- Returns a toothed conveyor belt at the end opposite its drive pulley.
- Datum: the idler's axis and the outer face of its inboard bearing.
- Bearings: two, 12 x 28 x 8 mm, with outer faces at 0 and 32 mm. A 16 mm sleeve separates their inner rings.
- Belt: 25 mm wide, centred at 16 mm, with its toothed side on the idler. The teeth are 2.05 mm high.
- The belt must run level: at the drive pulley, the roots between its teeth lie 18.5 mm from the axis.
- The belt's back runs 23 mm from the axis and carries totes, which nothing else may touch.
- Load: up to 530 N from both belt runs; about 110 rpm, both ways.
- Workshop dust, indoors. Annual need: 120.

Teeth that run on a plain drum need no matching grooves, so the idler is a simple turned part. Aluminium 6061-T6 is light and quick to machine.

The drum is 32.9 mm across. Its 16.45 mm radius is the pulley's 18.5 mm less the tooth height, which keeps the belt level. Flanges 42 mm across stand 27 mm apart and give the belt 1 mm on each side. Their edges lie 2 mm below the belt's back, out of the tote's way.

Each end has a 27.98 mm seat, 8 mm deep, that grips a bearing's outer ring. The 24 mm bore between them leaves a shoulder for each ring, 16 mm apart like the sleeve. The drum's wall over the seats is 2.5 mm thick. The belt's load is shared as 265 N a bearing, pressing on 28 x 8 mm at 1.2 MPa.

The model, in FreeCAD:

```python
"""Idler."""

import FreeCAD as App
import Part
from FreeCAD import Vector

DECK_BEARING = (12, 28, 8)  # 6001-2RS
N7 = -0.02
PULLEY_W = 32
PULLEY_FLANGE = 2.5
PULLEY_FLANGE_D = 42
IDLER_D = 32.9
CHEEK_LIP = 24


def turned(profile):
    """Revolves (diameter, z) corners about z."""
    points = [Vector(d / 2, 0, z) for d, z in profile]
    section = Part.Face(Part.makePolygon(points + points[:1]))
    return section.revolve(Vector(0, 0, 0), Vector(0, 0, 1), 360)


def seats(d, step, ends, floors):
    """A bore with a chamfered bearing seat at each end, from the upper end down."""
    return [(d + 1, ends[1]), (d, ends[1] - 0.5), (d, floors[1]), (step, floors[1]), (step, floors[0]), (d, floors[0]), (d, ends[0] + 0.5), (d + 1, ends[0])]


IDLER_OUTSIDE = [(PULLEY_FLANGE_D, 0), (PULLEY_FLANGE_D, PULLEY_FLANGE), (IDLER_D, PULLEY_FLANGE), (IDLER_D, PULLEY_W - PULLEY_FLANGE), (PULLEY_FLANGE_D, PULLEY_W - PULLEY_FLANGE), (PULLEY_FLANGE_D, PULLEY_W)]
IDLER_BORE = seats(DECK_BEARING[1] + N7, CHEEK_LIP, (0, PULLEY_W), (DECK_BEARING[2], PULLEY_W - DECK_BEARING[2]))

idler = turned(IDLER_OUTSIDE + IDLER_BORE)

result = idler
Part.show(result)
```
